Design the axle that a spool of welding wire turns on. It stands out level from an upright steel plate on a robot.

All distances run outward from the face that it seats on.
- Seat: the floor of the spool's plastic guard, 2.35 mm thick, which lies between axle and plate. Guard and plate have four 6.6 mm holes on a 36 mm circle, for M6 screws from behind.
- A cork washer, 3 mm thick and 80 across with a bore of 50.4, lies between axle and spool. The spool's inner face is at 8.65 mm.
- Spool: bore 50.5, width 102, 12.7 kg when full.
- A brake disc, centred in the spool's outer end, must slide but not turn on the axle. Its 4 mm floor starts at 81.65 mm and its hole is 20.6 mm round with a flat 8.8 from the axis.
- A spring, bore 23, presses on that floor. An M10 screw with a wide washer holds it at 101.65 mm.

The spool turns slowly and is changed often. Yearly: 300.

Everything here is round but one flat, so I turn it from aluminium bar. Aluminium is strong enough by far: the full spool loads the root with 12.7 × 9.81 × 0.06 = 7.5 N m.

The flange is 80 mm across, like the cork washer, and 5.65 mm thick, which puts the washer's face where the spool begins. From its back four M6 threads run 14 mm deep, through the flange and into the barrel.

The barrel is 50 mm for the 50.5 bore and has a 2 mm bevel to find the spool. It stops at 77.65 mm, 4 mm short of the brake disc. So the disc can follow as the cork wears and always presses on the spool, not on the barrel.

The nose is 20 mm, with a flat milled at 8.5 mm that keeps the disc from turning. It ends at 101.65 mm, where the washer seats; the M10 screw can be pulled tight and the spring still has its set length.

The M10 screw comes out at every spool change, and a thread in bare aluminium would wear until it strips and lets brake and spool come off. So the nose is tapped for a stainless wire thread insert M10, 15 mm long. Its hole is 12 mm across and leaves 8.5 − 6 = 2.5 mm of wall at the flat. The insert is wound in until it lies just below the nose's end, so that the washer still seats on the nose, and its tang is broken off to let the screw pass.

The model, in CadQuery:

```python
"""Spindle. z runs outward along its axis from the back of the guard's floor. The seat is at z = 2.35, so each z is 2.35 more than the brief's distance."""

import math
import cadquery as cq

PITCH = {3: 0.5, 4: 0.7, 5: 0.8, 6: 1, 8: 1.25, 10: 1.5, 12: 1.75, 16: 2}
TAP_DRILL = {3: 2.5, 4: 3.3, 5: 4.2, 6: 5, 8: 6.8, 10: 8.5, 12: 10.2, 16: 14}


def spun(points):
    """The solid of revolution of (radius, height) points about z."""
    return cq.Workplane("XZ").polyline(points).close().revolve(360, (0, 0, 0), (0, 1, 0))


def tap(d, depth):
    """The cutter of a blind tapped hole that goes down from the origin."""
    r, core, low = d / 2, TAP_DRILL[d] / 2, depth + 2 * PITCH[d]
    return spun([(0, -low - core * math.tan(math.radians(20))), (core, -low), (core, -depth), (r, -depth), (r, 0), (0, 0)])


SHEET = 3
SPINDLE_CIRCLE = 36
GUARD_T = 2.35
SPOOL_Z = 11
BARREL_D, BARREL_END, BRAKE_Z, BRAKE_FLOOR, BRAKE_SPRING = 50, 80, 84, 4, (23, 27, 16)  # the spring's bore, outside and fitted length
SPINDLE_L, NOSE_D, NOSE_FLAT = BRAKE_Z + BRAKE_FLOOR + BRAKE_SPRING[2], 20, 8.5
INSERT_TAP = 11.95  # outside of the thread that takes a stainless wire thread insert M10, 15 long
PITCH[INSERT_TAP], TAP_DRILL[INSERT_TAP] = PITCH[10], 10.4

SPINDLE = [(39.5, GUARD_T), (40, GUARD_T + 0.5), (40, SPOOL_Z - SHEET), (BARREL_D / 2, SPOOL_Z - SHEET), (BARREL_D / 2, BARREL_END - 2), (BARREL_D / 2 - 2, BARREL_END),
           (NOSE_D / 2, BARREL_END), (NOSE_D / 2, SPINDLE_L - 0.5), (NOSE_D / 2 - 0.5, SPINDLE_L), (0, SPINDLE_L), (0, GUARD_T)]

seat_tap = tap(6, 14).val()
seat_taps = (
    cq.Workplane(cq.Plane(origin=(0, 0, GUARD_T), xDir=(1, 0, 0), normal=(0, 0, -1)))
    .polarArray(SPINDLE_CIRCLE / 2, 45, 360, 4)
    .eachpoint(lambda loc: seat_tap.moved(loc))
)
nose_tap = tap(INSERT_TAP, 20).translate((0, 0, SPINDLE_L))

# keeps the brake disc from turning
spindle_flat = (
    cq.Workplane("XY", origin=(NOSE_FLAT, 0, BARREL_END))
    .box(12, 28, SPINDLE_L - BARREL_END, centered=(False, True, False))
)

result = spun(SPINDLE).cut(seat_taps).cut(nose_tap).cut(spindle_flat)
```
